Where several cables run side by side along a wall of a lathe's electrical cabinet or enclosure, each must be tied down separately, so that one can be replaced without loosening the rest. This part carries the row.

- The walls are 2 mm steel sheet, coated after all fittings are on, and may not be pierced.
- Up to five cables cross the part side by side, and there must be room for a sixth. Most are 5.5 to 7.5 mm in diameter, one bundle is 12.3 mm.
- At two places only two cables cross, 16 and 21 mm thick, which should lie as far apart as the part allows.
- Ties are up to 5 mm wide and 1.5 mm thick. They are threaded by hand from the front.
- The cables should lie at least 10 mm off the wall, in oily air.
- Seven per machine, 840 a year, without press tools.

Six cables that are tied one by one need fixed lanes. The bar has seven slots, 14 mm apart, and each cable lies between two of them. The 12.3 mm bundle fits its lane with 1.7 mm to spare. The 16 and 21 mm cables take the outermost lanes, 70 mm apart, and spread over the empty ones beside them.

Neighbouring ties share a slot. It is 4 mm wide for two straps of 1.5 mm, and 8 mm long for their 5 mm width. The bar is 20 mm wide, so 6 mm of steel remains at each end of a slot.

The bar is laser-cut from 2 mm DC01 and folded into a hat, without a press tool. Its top stands 16 mm off the wall, with 14 mm open below to turn the tie's end back up. The opening is 112 mm long, so the outer slots stay 10 mm clear of the bends.

Two feet with 12 mm of flat length are spot-welded to the wall before coating, which leaves the wall unpierced.

The model, in build123d:

```python
"""Tie bar."""

import math
from build123d import *

T = 2  # sheet; bends have an inside radius of one thickness
TIE_H = 16
TIE_FOOT = 16
TIE_BAR_L = 112
TIE_BAR_W = 20
TIE_SLOT, TIE_PITCH, TIE_LANES = (8, 4), 14, 6  # on a bar each cable lies between two slots
X, Y, Z = Vector(1, 0, 0), Vector(0, 1, 0), Vector(0, 0, 1)
CUT = Mode.SUBTRACT


def across(axis, at):
    return {"X": Plane.YZ.offset(at), "Y": Plane.XZ.offset(-at), "Z": Plane.XY.offset(at)}[axis]


def along(axis):
    return {"X": X, "Y": Y, "Z": Z}[axis]


def setback(angle, t, r):
    return (r + t if angle > 0 else r) * math.tan(math.radians(abs(angle)) / 2)


def bend_section(at, heading, side, angle, t, r):
    """Section of a bend that turns toward side, where the metal lies; and the point, heading and side after it."""
    centre = at + side * (r + t if angle > 0 else -r)
    hinge = Axis((0, 0, 0), heading.cross(side))
    outer, inner = ([centre + (p - centre).rotate(hinge, angle * k / 2) for k in range(3)] for p in (at, at + side * t))
    edges = [Edge.make_three_point_arc(*outer), Edge.make_line(outer[2], inner[2]), Edge.make_three_point_arc(*inner[::-1]), Edge.make_line(inner[0], outer[0])]
    return Face(Wire(edges)), outer[2], heading.rotate(hinge, angle), side.rotate(hinge, angle)


def leg_section(at, heading, side, length, t):
    return Face(Wire.make_polygon([at, at + heading * length, at + heading * length + side * t, at + side * t]))


def folded(axis, line, start, end, left=True, t=T, r=None):
    """A sheet folded along axis. line runs along one of its faces; the metal lies to the left of it, or to the right."""
    r, plane = r or t, across(axis, start)
    points = [plane.from_local_coords(p) for p in line]
    normal = plane.z_dir * (1 if left else -1)
    legs = [b - a for a, b in zip(points, points[1:])]
    angles = [0, *(math.degrees(math.atan2(a.cross(b).dot(normal), a.dot(b))) for a, b in zip(legs, legs[1:])), 0]
    at, heading = points[0], legs[0].normalized()
    side, sections = normal.cross(heading), []
    for leg, before, after in zip(legs, angles, angles[1:]):
        flat = leg.length - setback(before, t, r) - setback(after, t, r)
        sections.append(leg_section(at, heading, side, flat, t))
        at += heading * flat
        if after:
            section, at, heading, side = bend_section(at, heading, side, after, t, r)
            sections.append(section)
    add([Solid.extrude(s, along(axis) * (end - start)) for s in sections])


def grid(xs, ys, zs):
    return [(x, y, z) for x in xs for y in ys for z in zs]


def hat(span, height, foot, width, t=T):
    """A strip along y that stands on two feet, its top so high over z = 0."""
    y, z = span / 2, height - t
    folded("X", [(-y - foot, 0), (-y, 0), (-y, z), (y, z), (y, 0), (y + foot, 0)], -width / 2, width / 2, t=t)


def tie_slots(lanes, z):
    """A slot at each side of the cables that cross a hat's top at these y."""
    with Locations(*grid([0], sorted({y + side * TIE_PITCH / 2 for y in lanes for side in (-1, 1)}), [z])):
        Box(*TIE_SLOT, 10, mode=CUT)


with BuildPart() as bar:  # the cables lie across it
    hat(TIE_BAR_L, TIE_H, TIE_FOOT, TIE_BAR_W)
    tie_slots([(k - (TIE_LANES - 1) / 2) * TIE_PITCH for k in range(TIE_LANES)], TIE_H)

result = bar.part
```
